One part has to hold a robot vacuum cleaner's camera, lasers, bumper switches and two boards. Measure from the camera's lens axis at the back of its 18 x 18 x 1.2 mm board. Two lasers, 6 mm across and 10 long, sit 114 mm to either side, 9 ahead, at lens height, toed in by 25°; those angles must last. The main board's underside is 5 mm above, with screws 107.5 left and 58.5 right, 9.5 and 41.4 behind. The vision board's is 7.5 below, with screws 46.5 and 99.5 left, 7.5 and 41.5 behind.

Lever switches with holes 6.5 apart stand 82 mm to either side, 6.4 ahead. Bumper springs, 6 mm across, push back with up to 2 N each at 45 mm to either side. Chassis posts end 12 mm below, 92 left and 28 right, 3.4 ahead. Three lugs end at the same height and are screwed down under the part: the air duct's, 38.5 to either side and 27 behind, and the brush drive's, 103.4 right and 3.4 ahead. An air duct 68.4 mm wide rises behind, up to 13.8 mm from the datum. 100,000 a year.

Camera and lasers measure distance by their angles, so the part is one glass-filled PBT moulding. It is stiff and takes up hardly any moisture, so it doesn't swell as nylon would. One mould half forms all the seats, so no joint between parts comes between camera and lasers. The play in the seats still counts: 0.1 mm over the 6.4 mm that its two walls span lets a laser lie 0.9° askew. Where its beam crosses the camera's axis, some 250 mm ahead, that puts the distance out by 10 mm. The moulding's warp and the lasers' own aim come on top.

The base is a 2 mm plate, cut out round the air duct. Each laser lies in two upright walls, open at the top, in a 6.1 mm round seat. The camera board drops into a slot. Both are then bonded. Nothing is set by hand, but each robot must afterwards be shown a target at known distances and store its own angles.

The main board stands on hollow posts 15 mm high, which leaves room for the vision board on its short posts below. Each bumper spring slides over a tongue 8 mm long and bears on a small wall. A window under the tongue lets the mould form it without a slide. The switches have a peg and a screw hole each.

CAD program (CadQuery, mm):

```python
"""Optics carrier. One stiff moulding for camera, lasers, bumper switches and boards.

x runs to the robot's right, y forward and z up from the floor; the datum at the back of the camera's board is (0, 116, 54).
"""

import math
import cadquery as cq

FRONT_CORNER = (110.5, 103.5, 32)  # centre and radius of the bumper's foremost right-hand corner
FRONT_ARC = 1500
SEAM_Z = 22
CREASE_Z = 68
BARREL_ROOM = ((3.9, SEAM_Z), (4.7, CREASE_Z))  # straight, so that the core draws
PILOT, CLEAR, BOSS = 2.3, 3.2, 6.4  # for 2.9
SMALL_PILOT = 1.75
SMALL_BOSS = 4.8
DRIVE_LUGS = (82.6, 119.4)
DRIVE_LUG_X = 103.4
BUMPER_SPRING_X = 45
BUMPER_SWITCH_X = 98
SPRING_SEAT_Y = 116.4
SPRING_TONGUE = 8
CHANNEL_LUG = (38.5, 89)
CARRIER_Z, CARRIER_TOP = 42, 44
CARRIER_SCREWS = [(-92, 119.4), (28, 119.4)]
CAMERA_Y, EYE_Z = 116, 54
LASER_AT, LASER_TOE, LASER_D, LASER_LENGTH = (114, 125), 25, 6, 10
MAIN_Z = 59
MAIN_SCREWS, MAIN_REST = [(x, y) for x in (-107.5, 58.5) for y in (74.6, 106.5)], (39.2, 80.5)
VISION_Z = 46.5
VISION_SCREWS = [(x, y) for x in (-99.5, -46.5) for y in (74.5, 108.5)]
SWITCH = (12.8, 6.5, 5.8)
SWITCH_PINS = 6.5
SWITCH_HINGE = (-5.4, 5.3)
SWITCH_LIFT = 12.5
SWITCH_PILOT = 1.55
LONG_REACH, LONG_PRESS = 22, 1.3  # the bumper's have a long lever, pressed 0.5 at rest: it trips after 1.1 more, and has 3.5
BUMPER_SPRING = (0.4, 6, 7, 21)


def polar(radius, degrees, about=(0, 0)):
    return about[0] + radius * math.cos(math.radians(degrees)), about[1] + radius * math.sin(math.radians(degrees))


def pad(x0, x1, y0, y1, z0, z1, grow=0, draft=1):
    """A rectangle at z0, grown all round and drawn to z1; it narrows on the way by the draft."""
    return (
        cq.Workplane("XY", origin=((x0 + x1) / 2, (y0 + y1) / 2, z0))
        .rect(x1 - x0 + 2 * grow, y1 - y0 + 2 * grow)
        .extrude(z1 - z0, taper=draft)
    )


def posts(points, d, z0, z1, draft=0.5):
    """Round bosses or pins, d across at z0."""
    length = abs(z1 - z0)
    cone = cq.Solid.makeCone(
        d / 2, d / 2 - length * math.tan(math.radians(draft)), length, cq.Vector(0, 0, 0), cq.Vector(0, 0, z1 - z0)
    )
    return cq.Workplane("XY", origin=(0, 0, z0)).pushPoints(points).eachpoint(lambda loc: cone.moved(loc), True)


def holes(points, d, z0, z1):
    return cq.Workplane("XY", origin=(0, 0, z0)).pushPoints(points).circle(d / 2).extrude(z1 - z0)


def in_cradle(body):
    """From the laser's own frame, y along its beam, to its place on the right."""
    return body.rotate((0, 0, 0), (0, 0, 1), LASER_TOE).translate((*LASER_AT, 0))


def front_at(x, inset):
    """The y of the bumper's front, that far inside its plan."""
    corner_x, corner_y, radius = FRONT_CORNER
    y = corner_y - math.sqrt((FRONT_ARC - radius) ** 2 - corner_x**2)
    return y + math.sqrt((FRONT_ARC - inset) ** 2 - x**2)


def room_inset(z):
    """Of the inner face of bumper and flanks."""
    (low, z0), (high, z1) = BARREL_ROOM
    return low + (high - low) * (z - z0) / (z1 - z0)


LONG_TIP = polar(LONG_REACH, SWITCH_LIFT - LONG_PRESS, SWITCH_HINGE)
BUMPER_SWITCH = (
    BUMPER_SWITCH_X - LONG_TIP[0],
    front_at(BUMPER_SWITCH_X, room_inset(CARRIER_TOP + SWITCH[2] / 2 + 1.6)) - LONG_TIP[1] - 0.15,
)

# A switch is held by a screw in the first and a peg in the second.
switch_screw, switch_peg = [(BUMPER_SWITCH[0] + side * SWITCH_PINS / 2, BUMPER_SWITCH[1]) for side in (-1, 1)]

top, spring = CARRIER_TOP, BUMPER_SPRING[1] / 2 + 0.3
spring_x0, spring_x1 = BUMPER_SPRING_X - spring, BUMPER_SPRING_X + spring

# Plate: x, y and radius of each corner
outline = [
    (-113, 71, 3), (-35.6, 71, 1), (-35.6, 103.4, 1), (35.6, 103.4, 1), (35.6, 71, 1), (68, 71, 3), (68, 114.4, 2),
    (123, 114.4, 1), (120, 125, 2), (110, 127, 2), (-110, 127, 2), (-120, 125, 2), (-123, 114.4, 1), (-113, 110, 2),
]
carrier = (
    cq.Workplane("XY", origin=(0, 0, CARRIER_Z))
    .polyline([(x, y) for x, y, _ in outline])
    .close()
    .extrude(top - CARRIER_Z)
)
for radius in (1, 2, 3):
    corners = [(x, y) for x, y, r in outline if r == radius]
    carrier = (
        carrier.edges("|Z")
        .filter(lambda e: any(math.dist((e.Center().x, e.Center().y), corner) < 0.01 for corner in corners))
        .fillet(radius)
    )

# Bosses for the boards, and the camera's holder
carrier = (
    carrier.union(posts(MAIN_SCREWS, BOSS - 0.2, MAIN_Z, top, -0.6))
    .union(posts(VISION_SCREWS, SMALL_BOSS, top, VISION_Z))
    .union(posts(VISION_SCREWS, SMALL_BOSS, CARRIER_Z, CARRIER_Z - 2.8, 1))
    .union(pad(-9, 9, CAMERA_Y, CAMERA_Y + 1.2, top, EYE_Z + 4, 1.7, 0.5))
)

# Features of the right side, and their mirror images
right = (
    holes([switch_peg], 1.95, top - 0.5, top + SWITCH[2] - 2)
    .union(posts([MAIN_REST], 3, MAIN_Z, top, -0.6))
    .union(posts([switch_screw], SMALL_BOSS, CARRIER_Z, CARRIER_Z - 2.8, 1))
    .union(pad(spring_x0, spring_x1, SPRING_SEAT_Y, SPRING_SEAT_Y + 2.5, top, top + 7, 1.5))
)
for y in (-2.4, -7):
    right = right.union(in_cradle(pad(-4.6, 4.6, y - 1, y + 1, top - 0.5, EYE_Z + 1.5, draft=0.5)))
carrier = carrier.union(right).union(right.mirror("YZ"))

# Pockets for springs and lasers
laser = in_cradle(cq.Workplane("XZ", origin=(0, 1, EYE_Z)).circle((LASER_D + 0.1) / 2).extrude(LASER_LENGTH + 2))
laser_slot = in_cradle(pad(-3.1, 3.1, -LASER_LENGTH - 1, 1, EYE_Z + 3, EYE_Z, 0.01))
# The window through which the mould forms the tongue in a bumper spring.
under_tongue = cq.Workplane("XY", origin=(BUMPER_SPRING_X - 1.2, SPRING_SEAT_Y - 0.05, CARRIER_Z - 1)).box(
    2.4, SPRING_TONGUE + 0.25, top + 1.3 - (CARRIER_Z - 1), centered=False
)
pockets = [
    pad(spring_x0, spring_x1, SPRING_SEAT_Y - 0.1, 128, top + 8, top),
    laser,
    laser_slot,
    holes([CHANNEL_LUG], CLEAR, 40, 50),
    under_tongue,
    holes([switch_screw], SWITCH_PILOT, 38, top),
]
for pocket in pockets:
    carrier = carrier.cut(pocket).cut(pocket.mirror("YZ"))

# Camera
carrier = carrier.cut(pad(-9.1, 9.1, CAMERA_Y, CAMERA_Y + 1.2, EYE_Z + 5, EYE_Z - 9, 0.17, 0.5)).cut(
    pad(-7.2, 7.2, CAMERA_Y - 4, CAMERA_Y + 5, EYE_Z + 5, EYE_Z - 7.2, 0.2)
)

# Tongues in the bumper springs
root, tip = SPRING_SEAT_Y - 0.5, SPRING_SEAT_Y + SPRING_TONGUE
tongue = (
    cq.Workplane("YZ", origin=(BUMPER_SPRING_X - 1, 0, 0))
    .polyline([(root, top + 1.3), (tip, top + 1.3), (tip, top + 3.6), (tip - 1.4, top + 4.9), (root, top + 4.9)])
    .close()
    .extrude(2)
)
carrier = carrier.union(tongue).union(tongue.mirror("YZ"))

# Screw holes
carrier = (
    carrier.cut(posts(MAIN_SCREWS, PILOT, MAIN_Z, top - 0.5, 0.6))
    .cut(holes(VISION_SCREWS, SMALL_PILOT, 38, 50))
    .cut(holes(CARRIER_SCREWS + [(DRIVE_LUG_X, DRIVE_LUGS[1])], CLEAR, 40, 50))
)

result = carrier
```
